A luggage cart must stop when its skirt touches somebody. Behind the skirt lie soft ribbon switches, and each needs a firm curved backing. Datum: the cart's vertical axis, with angles from the backing's own middle.

- The ribbon is self-adhesive, 12 wide, 4 thick and 305 long. Its outer face must lie at radius 326.
- The backing hangs from two posts, 12 in diameter with M5 threads, at radius 312 and ±25°. The posts end level with the ribbon's upper edge.
- A castor's wheel swings past between the posts, up to 18° from the middle, out to radius 303 at this height on a level floor, and to 312 when its rocking mount is at the end of its travel.
- The ribbon closes at 10 N anywhere along it. The cart may push against an obstacle with its rated thrust, 290 N, between the posts.
- Dry, indoors.
- Quantity: 240 a year.

The ribbon sets the outer face: radius 322, 12 mm high and 54° long, since 324 mm × 54° is 305 mm of arc. Cutting that curve from 12 mm aluminium plate by laser gives the height from the plate and the radius from the program, with no bending tool. The edge that the laser leaves is the face that the ribbon sticks to. In plate this thick it comes out ridged and burred, and the adhesive would hold badly, so it is ground smooth and degreased before the ribbon goes on.

Between the posts the rail is 7 mm wide, which keeps it 12 mm clear of the castor on a level floor, and 3 mm at the end of the mount's travel. Only at the ends does it widen into eyes, 14 mm across, with 5.5 mm holes drilled in a jig.

Taken as a straight beam over the 264 mm between posts, 290 N gives 19 N m and 195 MPa, under the alloy's 275. The 10 N that closes the switch bends the rail by less than 0.2 mm, so the ribbon is squeezed rather than pushed away.

The full 290 N, however, bends it 4.7 mm at mid-span, more than the 3 mm left at the end of the mount's travel, so the rail as drawn can be pushed against the castor's wheel. It must be cut from 12 mm S355 steel plate instead: the same shape then bends 1.5 mm and stays clear, and 195 MPa is well under that steel's 355.

The model, in CadQuery:

```python
"""Ribbon rail. Hangs from two posts by an eye at each end; it is narrow between them, where a castor swings past."""

import math
import cadquery as cq

CLEAR = {3: 3.4, 4: 4.5, 5: 5.5, 6: 6.6, 8: 9}
RIBBON_ARC = 54
RIBBON_POST_ARC = 50
RIBBON_W = 12
RIBBON_R, RIBBON_RAIL_W = 322, 7  # a rail's outer face; the skirt stands 1.5 off the ribbon
RIBBON_POST_R = 312
RIBBON_EYE_D = 14
SIDES = (1, -1)


def sin(angle):
    return math.sin(math.radians(angle))


def cos(angle):
    return math.cos(math.radians(angle))


def polar(angle, r, across=0):
    """A place in plan: r from the cart's axis at an angle from the rail's middle, which is toward -y, then across toward +x."""
    return r * sin(angle) + across * cos(angle), -r * cos(angle) + across * sin(angle)


def ribbon_band(r0, r1):
    """Part of a ring about the robot's middle; its own middle is toward -y."""
    end = RIBBON_ARC / 2
    return (
        cq.Workplane("XY")
        .moveTo(*polar(-end, r0))
        .threePointArc(polar(0, r0), polar(end, r0))
        .lineTo(*polar(end, r1))
        .threePointArc(polar(0, r1), polar(-end, r1))
        .close()
    )


inner, eyes = RIBBON_R - RIBBON_RAIL_W, [s * RIBBON_POST_ARC / 2 for s in SIDES]

eye = (
    cq.Workplane("XY")
    .rect(RIBBON_EYE_D, RIBBON_EYE_D + 2)
    .extrude(RIBBON_W)
    .edges("|Z")
    .fillet(5)
    .translate((0, -RIBBON_POST_R - 1, 0))
)

rail = ribbon_band(inner, RIBBON_R).extrude(RIBBON_W)
for angle in eyes:
    rail = rail.union(eye.rotate((0, 0, 0), (0, 0, 1), angle))

# the inside corners where the eyes meet the band
corners = [
    rail.edges("|Z")
    .edges(cq.selectors.NearestToPointSelector((*polar(angle, inner, s * RIBBON_EYE_D / 2), RIBBON_W / 2)))
    .val()
    for angle in eyes
    for s in SIDES
]
rail = rail.newObject(corners).fillet(2)

holes = (
    cq.Workplane("XY")
    .pushPoints([polar(angle, RIBBON_POST_R) for angle in eyes])
    .circle(CLEAR[5] / 2)
    .extrude(RIBBON_W)
)

result = rail.cut(holes)
```
